Near the tip of a cargo drone's wing, a rib must hold the two skins apart between a front and a rear spar.

Sizes are from the wing's datum: y aft, z up from the chord plane.

- Front spar's rear face: y 24.2. Rear spar: front face at y 93.4, 3 mm thick, with a slot 4.2 wide and 6.2 high centred at z 2 to locate the rib.
- Inner faces of the skins: z +14.3 and −8.6 at y 24; +15.3 and −9.1 at y 50; +12.2 and −7.3 at y 93.
- A lamp's lead, 2.5 mm thick, passes near y 50.
- Air load: about 65 N, spread over the skins. An aileron hinge sits on the rear spar 10 mm inboard.
- Dry inside, −20 to +45 °C.
- 400 a year, for left and right wings.

The load is small, so stiffness and a good gluing edge matter more than strength. Plywood 4 mm thick gives both skins a bonding land and fits the spar's slot with 0.2 mm to spare. A laser cuts the whole outline, so no tool is needed.

The rib is 69 mm long and about 22.6 mm high in front, 24 at its highest and 19 at the back, with 0.12 mm left for adhesive at each skin. A tenon 6 mm high goes right through the rear spar. It sets the rib's place along the wing without a jig, and steadies the spar beside the aileron hinge.

One 10 mm hole at y 50 passes the lead. It lies midway between the skins, so about 7 mm of wood remains above and below. The plate has no handed features, so one piece serves both wings.

The model, in build123d:

```python
"""Wing rib 7."""

import math
from bisect import bisect
from functools import cache
from build123d import *

SIDES = (1, -1)  # left, right; or upper, lower
BOND, SEAM = 0.12, 0.09  # an adhesive line; half of that between two half shells
SKIN = 0.38
SPLIT_X = 1544
WING_END = 2700
WING_ROOT, WING_TIP = (0, -250, 194, 46, 24), (WING_END, 0, 167, 11, 7)  # x, leading edge, trailing edge, height above and below the chord
FOIL_FULLNESS = (0.96, 0.48, 0.42, -0.08)  # a laminar section, thickest at 37% of the chord
FIN_X = 660
TAIL_ROOT, TAIL_TIP = (178, 845, 1548, 24), (FIN_X, 1514, 1858, 15)  # x, leading edge, trailing edge, half thickness
FIN = [(-205, 1610, 1740, 0.01), (-202, 1592, 1754, 4), (-195, 1580, 1760, 7), (-180, 1572, 1770, 9), (-18, 1510, 1860, 14), (18, 1510, 1860, 14), (50, 1555, 1868, 14),
       (412, 1722, 1936, 11), (426, 1735, 1938, 9), (434, 1755, 1936, 5), (437, 1785, 1925, 0.01)]
SPAR_Y, SPAR_W, SPAR_Z, SPAR_H = -45, 25, (10.5, 5.3), (56.8, 25)
SOCKET, SOCKET_WALL, SOCKET_LENGTH, SOCKET_Z = (15.875, 31.75), 1.6, 200, 6
SOCKET_Y = SPAR_Y + (SPAR_W + SOCKET[0]) / 2 + 0.1
OUTER_SPAR_END, OUTER_SPAR_KNEE, OUTER_SPAR_TIP, TIP_SPAR_SHARE, TIP_TONGUE = 2200, 18.5, 9.5, 0.25, (-4.5, 12.5)
RIB_T = 4
PLATE_T = 4.76
THIN_PLATE = 3.04
RIB_TENON = 6
INNER_RIBS, SOCKET_RIBS, OUTER_RIBS = (185, 355, 680, 850, 1015, 1177), (1352, 1540), (1548, 1787, 1950, 2180, 2400, 2610)
STRINGER_W, STRINGER = 4, {"Top stringer": (660, 10), "Bottom stringer": (495, 10), "Outer stringer": (625, 8)}  # length, depth
STRINGER_ROWS = [("Top stringer", 1, 20, [(-182, -148), (-139, -118), (-101, -91), (-64, -64), (-26, -26), (8, 8), (42, 42), (78, 78)]),
                 ("Top stringer", 1, 680.5, [(-133, -94), (-102, -78), (-64, -64), (-26, -26), (8, 18), (54, 60)]),
                 ("Bottom stringer", -1, 20, [(-174, -156), (-112, -100), (-64, -64), (-26, -26), (22, 22), (76, 76)]),
                 ("Outer stringer", 1, 1551.5, [(-13, 17), (22, 46), (60, 72)])]
SMALL_PLUG_Y, SMALL_PLUG = 4, (20, 24, 12)
SPLIT_PIN = (75, 5)
TORSION_D = 9.525
LOOM_Y, LIGHTENING_Y, WAY_DROP, BUSH_SIZES = -6, 50, 4, (8, 10, 12, 18, 22, 30)
AILERON, ELEVATOR, RUDDER = (62, 10), (100, 10), (62, 7)  # chord behind the hinge, nose radius
INNER_AILERON, OUTER_AILERON, ELEVATOR_SPAN, RUDDER_SPAN = (617, 1383), (1580, 2500), (184, 641), (58, 404)
REAR_SPAR_Y, REAR_SPAR_T = -13.5, 3
LINK = 75
SERVO_CASE = (5.5, 41.5, -30, 10, 20)
SERVO_FRAME_X, SERVO_FRAME_T, SERVO_TENON = SERVO_CASE[1] + 8, 10, (-35, -15)  # the frame's edge on its rib, and its tenon there
FRAME_T = 6


def between(table, at):
    """The row of a table at a value of its first column."""
    k = min(max(bisect(table, at, key=lambda row: row[0]), 1), len(table) - 1)
    a, b = table[k - 1], table[k]
    return tuple(u + (v - u) * (at - a[0]) / (b[0] - a[0]) for u, v in zip(a, b))


def steps(first, last, count):
    return [first + (last - first) * k / count for k in range(count + 1)]


def fullness(along):
    """An aerofoil's height over that of an ellipse; along is -1 at the leading edge and 1 at the trailing edge."""
    along = min(max(along, -1), 1)
    return FOIL_FULLNESS[0] - sum(c * along ** (k + 1) for k, c in enumerate(FOIL_FULLNESS[1:]))


def foil_height(y, lead, trail, high):
    along = (2 * y - lead - trail) / (trail - lead)
    return high * fullness(along) * math.sqrt(max(1 - along ** 2, 0)) + math.copysign(SEAM, high)


def wing_row(x):
    return between([WING_ROOT, WING_TIP], x)


def wing_z(x, y, side):
    """The height of the wing's inner mould line."""
    _, lead, trail, over, under = wing_row(x)
    return foil_height(y, lead, trail, over if side > 0 else -under)


def facing(origin, z, x=None):
    """A place whose z points that way."""
    z = Vector(z).normalized()
    x = Vector(x or ((0, 1, 0) if abs(z.X) > 0.9 else (1, 0, 0)))
    return Location(Plane(origin, x - z * x.dot(z), z))


def point(place, *at):
    return (place * Pos(*at)).position


def way(place, *along):
    return point(place, *along) - place.position


def hinge_line(rows, span, chord, z=0):
    """The middle of a control surface's hinge, a chord ahead of the trailing edge between two rows; its length and sweep."""
    sweep = math.atan2(rows[1][2] - rows[0][2], rows[1][0] - rows[0][0])
    x = sum(span) / 2
    return Pos(x, between(rows, x)[2] + SKIN - chord / math.cos(sweep), z) * Rot(0, 0, math.degrees(sweep)), (span[1] - span[0]) / math.cos(sweep), math.degrees(sweep)


HINGES = {"inner aileron": hinge_line([WING_ROOT, WING_TIP], INNER_AILERON, AILERON[0], 2.5), "outer aileron": hinge_line([WING_ROOT, WING_TIP], OUTER_AILERON, AILERON[0], 2),
          "elevator": hinge_line([TAIL_ROOT, TAIL_TIP], ELEVATOR_SPAN, ELEVATOR[0]), "rudder": hinge_line(FIN[6:8], RUDDER_SPAN, RUDDER[0])}
LINKAGE = {"inner aileron": Pos(230, 0, 0), "outer aileron": Pos(-200, 0, 0), "elevator": Pos(-70, 0, 0), "rudder": Pos(-85, 0, 0) * Rot(0, 180, 0)}  # each horn, from its hinge's middle
ON = (Align.CENTER, Align.CENTER, Align.MIN)
FAR = 2000


def drill(d, points, plane=Plane.XY, depth=None):
    """Holes square to a plane: through all, or so deep under it."""
    with BuildSketch(plane) as holes:
        with Locations(*points):
            Circle(d / 2)
    extrude(holes.sketch, amount=depth or FAR, dir=-plane.z_dir, both=not depth, mode=Mode.SUBTRACT)


def window(size, points, plane=Plane.XY, radius=0):
    """Rectangular openings through all."""
    with BuildSketch(plane) as openings:
        with Locations(*points):
            RectangleRounded(*size, radius) if radius else Rectangle(*size)
    extrude(openings.sketch, amount=FAR, both=True, mode=Mode.SUBTRACT)


def block(x, y, z, mode=Mode.ADD):
    """A box from and to on each axis."""
    add(Solid.make_box(x[1] - x[0], y[1] - y[0], z[1] - z[0], Plane((x[0], y[0], z[0]))), mode=mode)


def plate(plane, thickness, *runs):
    """A plate about a plane. Its outline is runs of points: a fair curve through each run of three or more, straight from one run to the next."""
    runs = [[plane.from_local_coords(p) for p in run] for run in runs]
    edges = []
    for run, following in zip(runs, runs[1:] + runs[:1]):
        if len(run) > 1:
            edges.append(Edge.make_spline(run) if len(run) > 2 else Edge.make_line(*run))
        if (run[-1] - following[0]).length > 1e-6:
            edges.append(Edge.make_line(run[-1], following[0]))
    extrude(Face(Wire(edges)).moved(Pos(plane.z_dir * -thickness / 2)), amount=thickness, dir=plane.z_dir)


def loom(x, y=LOOM_Y):
    """A point on a cable's way along the wing, under the stringers."""
    return x, y, (wing_z(x, y, 1) + wing_z(x, y, -1)) / 2 - WAY_DROP * (x < SOCKET_RIBS[0])


def nose_way(x):
    """The power cables' way ahead of the spar."""
    return loom(x, (wing_row(x)[1] + SPAR_Y - SPAR_W / 2) / 2 + 6)


@cache
def stringers():
    """Piece, skin and place of each stringer, whose x runs outward along its bonded face."""
    laid = []
    for piece, side, start, ends in STRINGER_ROWS:
        length = STRINGER[piece][0]
        for first, last in ends:
            on_skin = lambda t, beside=0: Vector(x := start + t * length, y := first + t * (last - first) + beside, wing_z(x, y, side))
            run = on_skin(1) - on_skin(0)
            normal = run.cross(on_skin(0.5, 1) - on_skin(0.5, -1)).normalized() * side
            lowest = min(normal.dot(on_skin(t, k * STRINGER_W / 2) - on_skin(0)) for t in steps(0, 1, 10) for k in SIDES)
            laid.append((piece, side, facing(on_skin(0), normal, run) * Pos(0, 0, lowest - BOND / 2)))
    return laid


def stringer_notches(rib, thickness):
    """Notches a rib, whose place in the wing is given, for the stringers that cross it; two that butt share a notch."""
    notches = {}
    for piece, _, place in stringers():
        (length, deep), local = STRINGER[piece], rib.inverse() * place
        reach = -local.position.X / way(local, 1, 0, 0).X
        if -thickness / 2 < reach < length + thickness / 2:
            mouth, out = point(local, reach, 0, 0), way(local, 0, 0, 1)
            seat, foot = notches.setdefault((round(mouth.Y), out.Z > 0), (facing(mouth, (0, out.Y, out.Z)), []))
            foot += [point(seat.inverse() * local, reach + x * thickness / 2, y * STRINGER_W / 2, -deep) for x in SIDES for y in SIDES]
    for seat, foot in notches.values():
        _, ys, zs = zip(*foot)
        with Locations(seat * Pos(0, (min(ys) + max(ys)) / 2, min(zs) - BOND / 2)):
            Box(FAR, max(ys) - min(ys) + 0.15, -2 * min(zs), align=ON, mode=Mode.SUBTRACT)


OUTER_SPAR_W, OUTER_SPAR_H = (size - 2 * SOCKET_WALL - 0.3 for size in SOCKET)
OUTER_SPAR = [(SPLIT_X - SOCKET_LENGTH + 4, SOCKET_Z, OUTER_SPAR_H), (SPLIT_X + 10, SOCKET_Z, OUTER_SPAR_H), (OUTER_RIBS[2], 3.7, OUTER_SPAR_KNEE), (OUTER_SPAR_END, 2, OUTER_SPAR_TIP)]


def rib_blank(height, x, thickness, first, last, plane=Plane.YZ):
    """A rib across x between two skins of height(x, y, side), from first to last in y."""
    def edge(side):
        ys = [first + (last - first) * t ** 1.6 for t in steps(0, 1, 18)]
        return [(y, side * (min(side * height(x + d * thickness / 2, y + e * BOND, side) for d in SIDES for e in SIDES) - BOND)) for y in ys]
    plate(plane, thickness, edge(1), edge(-1)[::-1])


def rear_spar_face(name, x, thickness):
    """The y at which a rib at x meets the rear spar."""
    hinge, _, sweep = HINGES[name]
    face = point(hinge, 0, REAR_SPAR_Y - REAR_SPAR_T / 2 - 0.1, 0)
    return min(face.Y + (x + d * thickness / 2 - face.X) * math.tan(math.radians(sweep)) for d in SIDES)


def cable_ways(x):
    """Diameter, y and z of each cable way through a wing rib."""
    size = lambda y, share: min(BUSH_SIZES, key=lambda d: abs(d - share * (wing_z(x, y, 1) - wing_z(x, y, -1))))
    ways = [(size(y := nose_way(x)[1], 0.53), y)] * (x < SPLIT_X) + [(10, LOOM_Y)] * (x < OUTER_RIBS[2]) + [(size(LIGHTENING_Y, 0.42), LIGHTENING_Y)]
    return [(d, *loom(x, y)[1:]) for d, y in ways]


def wing_ways(x, lift=0):
    for d, y, z in cable_ways(x):
        drill(d, [(y, z + lift)], Plane.YZ)


def main_spar_at(x):
    return between([(0, SPAR_Z[0], SPAR_H[0]), (SPLIT_X - 1, SPAR_Z[1], SPAR_H[1])], x)[1:]


def rib_tenon(name, x, thickness, lift=0):
    """Its mortise in the rear spar sets the rib's place along the wing."""
    face, z = rear_spar_face(name, x, thickness), HINGES[name][0].position.Z + lift
    block((-thickness / 2, thickness / 2), (face - 1, face + REAR_SPAR_T), (z - RIB_TENON / 2, z + RIB_TENON / 2))


def servo_mortise(plane, y=0, z=0):
    """For a servo's frame; y and z are its shaft's."""
    window((SERVO_TENON[1] - SERVO_TENON[0] + 0.4, SERVO_FRAME_T + 0.2), [(y + sum(SERVO_TENON) / 2, z)], plane)


def tip_spar_y(x):
    _, lead, trail, *_ = wing_row(x)
    return lead + TIP_SPAR_SHARE * (trail - lead)


def rib_thickness(x):
    """The ribs that pass a moment from one spar to the next are of 7075, the others of plywood; two rows of stringers end in a thicker one."""
    return THIN_PLATE if x in (*SOCKET_RIBS, OUTER_RIBS[0], *OUTER_RIBS[2:4]) else FRAME_T if x == INNER_RIBS[2] else RIB_T


TENONED = {"inner aileron": (*INNER_RIBS, SOCKET_RIBS[0]), "outer aileron": OUTER_RIBS[1:-1]}
x = OUTER_RIBS[4]

name, thickness = "inner aileron" if x < SPLIT_X else "outer aileron", rib_thickness(x)
with BuildPart() as rib:
    rib_blank(wing_z, x, thickness, wing_row(x)[1] + 3 if x < OUTER_SPAR_END else tip_spar_y(x + thickness / 2) + PLATE_T / 2 + 0.03, rear_spar_face(name, x, thickness))
    stringer_notches(Pos(x, 0, 0), thickness)
    if x in TENONED[name]:
        rib_tenon(name, x, thickness)
    if x in (INNER_RIBS[-1], OUTER_RIBS[1]):
        servo_mortise(Plane.YZ, *tuple(point(HINGES[name][0] * LINKAGE[name], -SERVO_FRAME_X, -LINK, 0))[1:])
    if x < SPLIT_X:
        z, high = main_spar_at(x)
        window((SPAR_W + 0.3, high + 0.4), [(SPAR_Y, z)], Plane.YZ)
    elif x < OUTER_SPAR_END:
        _, z, high = between(OUTER_SPAR, x)
        window((OUTER_SPAR_W + 0.3, high + 0.4), [(SOCKET_Y, z)], Plane.YZ)
    if x in SOCKET_RIBS:
        window((SOCKET[0] + 0.3, SOCKET[1] + 0.3), [(SOCKET_Y, SOCKET_Z)], Plane.YZ)
    if x in OUTER_RIBS[2:4]:
        window((PLATE_T + 0.4, TIP_TONGUE[1] - TIP_TONGUE[0] + 0.2), [(tip_spar_y(x), sum(TIP_TONGUE) / 2)], Plane.YZ)
    if abs(x - SPLIT_X) < 10:
        window((SMALL_PLUG[1] + 0.3, SMALL_PLUG[2] + 0.3), [(SMALL_PLUG_Y, SOCKET_Z)], Plane.YZ)
        drill(TORSION_D + 0.25, [SPLIT_PIN], Plane.YZ)
    else:
        wing_ways(x)

result = rib.part
```
